A small depth camera has to look over the gripper at whatever the fingers are about to take. x is across the gripper, y up from its axis, z forward from its drive's face.

- Gripper plate: front face at z = 9, top edge at y = 29, back at z = −2; M3 threads at x ±8, y 25.2.
- Moving rack: runs in a groove in the plate, out to y = 20.5 and up to z = 8.8. The foot of a finger carrier stands on it and passes in front of the plate, also out to y = 20.5. The carriers' plates pass above z = 18, out to y = 22.
- Camera: 42 × 42 × 23 mm, 61 g, centred at y 65, z 17 and tilted 26° down toward the axis, so that it looks at a point 150 mm ahead. Two M3 threads in its back, 20 mm apart across x.

Allow for a 20 N knock from foliage or a hand. Greenhouse, 40 °C, damp. Make it easy to replace: 20 a year.

A light camera on a tilted seat, twenty times a year, suits a print: the angle costs nothing and there is no tool. PETG stands damp and 40 °C. It is printed on its side, so the layers follow the bent profile and a knock does not pull them apart.

The bracket is a profile 30 mm wide and mostly 4 mm thick. Its tab lies on the plate's front face under two M3 screws and begins at y = 21.5, 1 mm clear of the carrier's foot. Cap heads on it end at z = 16, below the carriers' plates.

From the tab it folds over the plate's top edge and down to z = −1. This hook bears on the edge, so the screws alone don't hold the camera's angle.

The seat supports the camera's back from its lower edge to 10 mm above the screws. A 20 N knock on the camera's top edge, 64 mm from the tab's screws, gives 1280 N mm; across their holes, where 23 × 4 mm remain, that is 21 MPa.

The model, in OpenSCAD:

```openscad
// Wrist camera bracket.

$fn = 96;

PROUD = 1;
HAND_PLATE = 9;
HAND_HIGH = 29;
RACK_BACK = 20.5;
CUBE_CAMERA = [42, 42, 23];
CUBE_CAMERA_AT = [65, 17];
CUBE_CAMERA_TILT = 26;
CUBE_CAMERA_HOLES = 20;
BRACKET = 4;
BRACKET_WIDE = 30;
BRACKET_SCREWS = [[-8, 25.2], [8, 25.2]];
CLEAR = 3.4;  // M3 clearance
eps = 0.5;

top = HAND_HIGH + BRACKET;
tab = HAND_PLATE + BRACKET;

// A point of the tilted camera seat, as [y, z] of the bracket.
function seat(y, z) =
    let (h = z - CUBE_CAMERA[2] / 2, c = cos(CUBE_CAMERA_TILT), s = sin(CUBE_CAMERA_TILT))
    CUBE_CAMERA_AT + [y * c - h * s, y * s + h * c];

// The arc that rounds the outer corner p between a and b, counterclockwise.
function fillet(a, p, b, r) =
    let (
        u = (a - p) / norm(a - p),
        v = (b - p) / norm(b - p),
        half = acos(u * v) / 2,
        centre = p + (u + v) / norm(u + v) * r / sin(half),
        start = p + u * r / tan(half) - centre,
        from = atan2(start[1], start[0]),
        steps = 24
    )
    [for (i = [0:steps])
        let (t = from + (180 - 2 * half) * i / steps)
        centre + r * [cos(t), sin(t)]];

module camera_seat() {
    translate([0, CUBE_CAMERA_AT[0], CUBE_CAMERA_AT[1]])
        rotate([CUBE_CAMERA_TILT, 0, 0])
            translate([0, 0, -CUBE_CAMERA[2] / 2])
                children();
}

// A clearance hole down from the origin through the bracket's thickness.
module cleared() {
    translate([0, 0, -BRACKET - eps])
        cylinder(d = CLEAR, h = BRACKET + 2 * eps);
}

module outline() {
    knee = [top + 4, -PROUD - 4];
    low = seat(-21, -BRACKET);
    end_low = seat(10, -BRACKET);
    end_high = seat(10, 0);
    high = seat(-21, 0);

    polygon(concat(
        [[RACK_BACK + 1, HAND_PLATE], [HAND_HIGH, HAND_PLATE], [HAND_HIGH, -PROUD], knee],
        fillet(knee, low, end_low, 1.5),
        fillet(low, end_low, end_high, 1.5),
        fillet(end_low, end_high, high, 1.5),
        [high, [top + 6, 4], [top, tab], [RACK_BACK + 1, tab]]
    ));
}

difference() {
    rotate([90, 0, 90])
        linear_extrude(BRACKET_WIDE, center = true)
            outline();

    for (p = BRACKET_SCREWS)
        translate([p[0], p[1], tab])
            cleared();

    camera_seat()
        for (k = [1, -1])
            translate([k * CUBE_CAMERA_HOLES / 2, 0, 0])
                cleared();
}
```
